- This is the fixed half of the hinge in a drone's folding arm.
- Datum: the middle of the vertical hinge pin; x outward along the arm, y toward the side it folds to, z up.
- Inner arm: carbon tube, 60 mm outside, 55 inside, axis at y = -24, ending at x = -62. Two 5 x 10 mm pins at x = -76, from above and below, stop it turning.
- Hinge pin: 12 mm; its head and its end screw bear 90 mm apart.
- Moving half: 71.8 mm high over its bush flanges, with an eye of 19 mm radius. Its end face, 76 x 80 mm, closes at x = 20; it folds 138 degrees.
- Lock: a 6 mm keeper pin at (6, -71.5), pulled by two links whose inner faces are 30.4 mm apart. A strike plate sits at y = -67 on two M3 screws, x = -19, z = ±5.5.
- Two 8 mm leads and a 4 mm lead pass through.
- Load: 847 N upward, 583 mm out.
- Two of the four on each aircraft are fitted upside down.
- 80,000 a year, outdoors, washed daily.

A hollow, many-featured piece at this number suits die casting in A380. Only the tube seat, thrust faces and holes are machined.

- The moment is 847 x 0.583 = 494 N m. If the pin alone carried it, bosses 81 mm apart between centres would each see 6.1 kN. They are 9 mm long, so the pressure is 6,100/(12 x 9) = 56 MPa. Four ribs spread each boss's load into the walls.
- The thrust faces are milled 72 mm apart, which leaves 0.2 mm of play. Both pin holes are reamed in line.
- The tube is bonded over 60 mm in a 60.15 mm bore.
- On the folding side the outline is rounded to 20.3 mm about the pin. Its 1 degree draft leaves the cheeks at 19.7 mm, so the moving half's end face, 20 mm from the pin, swings past them. Beyond that the edge follows the folded half, which stops against it.
- The keeper's lug is 30 mm high, to fit between the links. A small set screw holds the keeper's setting.
- The shape is symmetrical about z = 0, so one casting serves upright and inverted.

The model, in build123d:

```python
"""Hinge fork."""

import math
from collections import namedtuple
from build123d import *

BOTH = (1, -1)
UP, DOWN = (0, 0, 1), (0, 0, -1)
PITCH = {3: 0.5, 4: 0.7, 5: 0.8, 6: 1, 8: 1.25, 10: 1.5}  # ISO 261 coarse
GLUE_GAP = 0.15
DOWEL_GRIP = 0.02


def polar(r, angle):
    return (r * math.cos(math.radians(angle)), r * math.sin(math.radians(angle)))


ARM_FOLD = 138
STUB_D = 60
STUB_WALL = 2.5
STUB_PIN_D = 5
STUB_PIN_AT = 14
STUB_PINS = (14, 10)
AXIS_Y = -24
HINGE_FACE = 20
HINGE_PIN_D = 12
FORK_END, FORK_SEAT, FORK_GAP, FORK_BOSS = -122, -62, 36, 45
KEEPER_PIN = (6, -71.5)
KEEPER_LAND = 6.6
LEVER_INSIDE = 18
LINK_Z = 15.2
STRIKE_Y = -67
STRIKE_SCREWS = [(-19, 5.5), (-19, -5.5)]
CUT, KEEP = Mode.SUBTRACT, Mode.INTERSECT
Drilled = namedtuple("Drilled", "at along d depth tap tap_depth ream", defaults=(0, 0, 0))


def level(z, x=0, y=0):
    return Plane((x, y, z))


def facing(at, way):
    """A plane whose normal is way; its x axis lies level."""
    way = Vector(way).normalized()
    return Plane(at, x_dir=Vector(UP).cross(way) if abs(way.Z) < 0.9999 else (1, 0, 0), z_dir=way)


def both_sides(half):
    """The right half of an outline, completed by its mirror image."""
    return [*half, *((-x, y) for x, y in reversed(half))]


def outline(points, r=0, on=Plane.XY, inset=0):
    with BuildSketch(on) as sketch:
        Polygon(*points, align=None)
        if inset:
            offset(amount=-inset, kind=Kind.INTERSECTION)
        if r:
            fillet(sketch.vertices(), r)
    return sketch.sketch


def pad(w, h, r=0, on=Plane.XY, at=((0, 0),)):
    with BuildSketch(on) as sketch:
        with Locations(*at):
            RectangleRounded(w, h, r) if r else Rectangle(w, h)
    return sketch.sketch


def drafted(sketch, amount, both=False, taper=1, mode=Mode.ADD):
    """An extrusion whose sides lean in by the taper."""
    solids = []
    for face in sketch.faces():
        for way in (face.normal_at() * amount * s for s in (BOTH if both else (1,))):
            solid = Solid.extrude(face, way)
            sides = [f for f in solid.faces() if abs(f.normal_at().dot(way.normalized())) < 0.5]
            solids.append(solid.draft(sides, Plane(face.center(), z_dir=way), taper))
    add(Part() + solids if mode == KEEP else solids, mode=mode)


def spun(profile):
    """The solid of revolution of (radius, z) points."""
    return Solid.revolve(Face(Wire.make_polygon([(r, 0, z) for r, z in profile])), 360, Axis.Z)


def turned(profile, on=Plane.XY, at=((0, 0),), mode=Mode.ADD):
    add([on.location * Pos(*p) * spun(profile) for p in at], mode=mode)


def peg(d, z0, z1, draft=0, on=Plane.XY, at=((0, 0),), mode=Mode.ADD):
    """A round boss or hole, d across at z0, that narrows toward z1 by the draft."""
    tip = d / 2 - abs(z1 - z0) * math.tan(math.radians(draft))
    turned([(0, z0), (d / 2, z0), (tip, z1), (0, z1)], on, at, mode)


def tapped(at, along, size, depth):
    return Drilled(at, along, round(size - PITCH[size] + 0.01, 1), depth + 3 * PITCH[size], size, depth)


def reamed(at, along, d, depth, grip=0):
    return Drilled(at, along, d - (0.5 if d > 13 else 0.3), depth, ream=round(d - grip, 2))


def drill(holes):
    for h in holes:
        r, point = (h.ream or h.d) / 2, 0.3 * h.d
        thread = [(h.tap / 2, -0.5), (h.tap / 2, h.tap_depth), (r, h.tap_depth)] if h.tap else [(r, -0.5)]
        turned([(0, -0.5), *thread, (r, h.depth), (0, h.depth + point)], facing(h.at, h.along), mode=CUT)


def tube_seat(d, floor, mouth, on=Plane.XY):
    """A bored seat for a bonded tube, with its lead-in."""
    r = (d + GLUE_GAP) / 2
    turned([(0, floor), (r, floor), (r, mouth - 0.5), (r + 1, mouth + 0.5), (0, mouth + 0.5)], on, mode=CUT)


def across(x, y=AXIS_Y):
    return facing((x, y, 0), (1, 0, 0))


def faceted(x, w, h, bevel):
    """A hinge section at x, by half width and half height, drafted from its middle."""
    return outline(both_sides([(w - bevel - 0.7, -h), (w - 0.7, bevel - h), (w, 0), (w - 0.7, h - bevel), (w - bevel - 0.7, h)]), on=across(x))


def web(a, b, width, on=Plane.XY):
    """A strip from a to b."""
    side = (Vector(b) - Vector(a)).normalized().rotate(Axis.Z, 90) * width / 2
    return outline([tuple(p)[:2] for p in (Vector(a) - side, Vector(b) - side, Vector(b) + side, Vector(a) + side)], on=on)


def pin_lug(at, roots):
    half = LINK_Z - 0.2
    for root in roots:
        drafted(web(at, root, 4.5), half - 2, both=True, taper=1.5)
    turned([(0, -half), (6, -half), (6.5, 0), (6, half), (0, half)], at=[at])
    extrude(pad(15, 7, at=[(at[0], at[1] - 3.1)]), 2, both=True)  # gate land
    turned([(0, -half), (2.6, -half), (1.9, 0), (2.6, half), (0, half)], at=[at], mode=CUT)


FORK_SOCKET = facing((0, AXIS_Y, 0), (-1, 0, 0))
STUB_BORE, FORK_PIN_X = STUB_D / 2 - STUB_WALL, FORK_SEAT - STUB_PIN_AT
FORK_HOLES = [*(reamed((FORK_PIN_X, AXIS_Y, s * (STUB_BORE + STUB_PINS[1])), (0, 0, -s), STUB_PIN_D, 12, DOWEL_GRIP) for s in BOTH),
              reamed((0, 0, FORK_BOSS), DOWN, HINGE_PIN_D, 2 * FORK_BOSS + 6), reamed((*KEEPER_PIN, LEVER_INSIDE), DOWN, 6, 2 * LEVER_INSIDE + 4, -0.03),
              *(tapped((x, STRIKE_Y, z), (0, 1, 0), 3, 11) for x, z in STRIKE_SCREWS), tapped((KEEPER_PIN[0], KEEPER_PIN[1] - KEEPER_LAND, 0), (0, 1, 0), 3, 5)]


def fork_room():
    with BuildPart() as part:
        loft([pad(48, 48, 20, across(FORK_SEAT + 3)), pad(60, 62, 24, across(FORK_SEAT + 5)), pad(67, 68.6, 7, across(-41)), pad(69.4, 71.2, 7, across(HINGE_FACE + 1))], ruled=True)
        loft([pad(60, 68.6, on=across(-44, 20)), pad(60, 71.2, on=across(HINGE_FACE + 1, 20))])
        extrude(outline([(-50, 9.5), (-24, 10), (-24, 60), (-50, 60)]), 50, both=True, mode=CUT)
    return part.part


def hinge_fork_casting():
    stop = lambda x, y: tuple(Vector(x, y).rotate(Axis.Z, ARM_FOLD))[:2]  # a point of the folded tongue
    eye = [polar(HINGE_FACE + 0.3, a) for a in range(0, ARM_FOLD, 23)]
    with BuildPart() as part:
        loft([faceted(-100, 29, 29, 16), faceted(-62, 35, 35.5, 18), faceted(-42, 38, 40, 9), faceted(HINGE_FACE, 38, 40, 9)], ruled=True)
        extrude(pad(44, 30, at=[(-2, 8)]), 40, both=True)
        drafted(outline([(-100, -70), (24, -70), (24, -4), *eye, stop(HINGE_FACE + 0.8, 0), stop(HINGE_FACE + 0.8, 14.5), stop(60, 14.5), (-100, 30)]), 41, both=True, taper=1, mode=KEEP)
        peg(STUB_D + 8, -FORK_SEAT - 3, -FORK_END, 1.3, FORK_SOCKET)
        for s in BOTH:
            peg(24, s * 39, s * FORK_BOSS, 8)
            peg(12, s * 31, s * (STUB_BORE + STUB_PINS[1]), 5, at=[(FORK_PIN_X, AXIS_Y)])
            for end in ((-52, -12), (-48, -44), (-14, -50), (16, -50)):
                drafted(web((0, 0), end, 3.4, level(s * 37)), s * 6.5, taper=3)
        pin_lug(KEEPER_PIN, [(KEEPER_PIN[0] + s * 9, -59) for s in BOTH])
        drafted(pad(13, 22, 2, facing((-19.5, -59.5, 0), (0, -1, 0))), -59.5 - STRIKE_Y, taper=2)
        add(fork_room(), mode=CUT)
        peg(STUB_D - 0.6, -FORK_END, 0.4 - FORK_SEAT, 1.2, FORK_SOCKET, mode=CUT)
        peg(45, 1 - FORK_SEAT, -FORK_SEAT - 4, 4, FORK_SOCKET, mode=CUT)
        for s in BOTH:
            peg(HINGE_PIN_D - 1.5, s * FORK_BOSS, s * 30, 3, mode=CUT)
    return part.part


with BuildPart() as part:
    add(hinge_fork_casting())
    tube_seat(STUB_D, -FORK_SEAT, -FORK_END, FORK_SOCKET)
    extrude(pad(80, 2 * FORK_GAP, 6, across(-12, 22)), 40, mode=CUT)  # thrust faces of the bushes
    drill(FORK_HOLES)

result = part.part
```
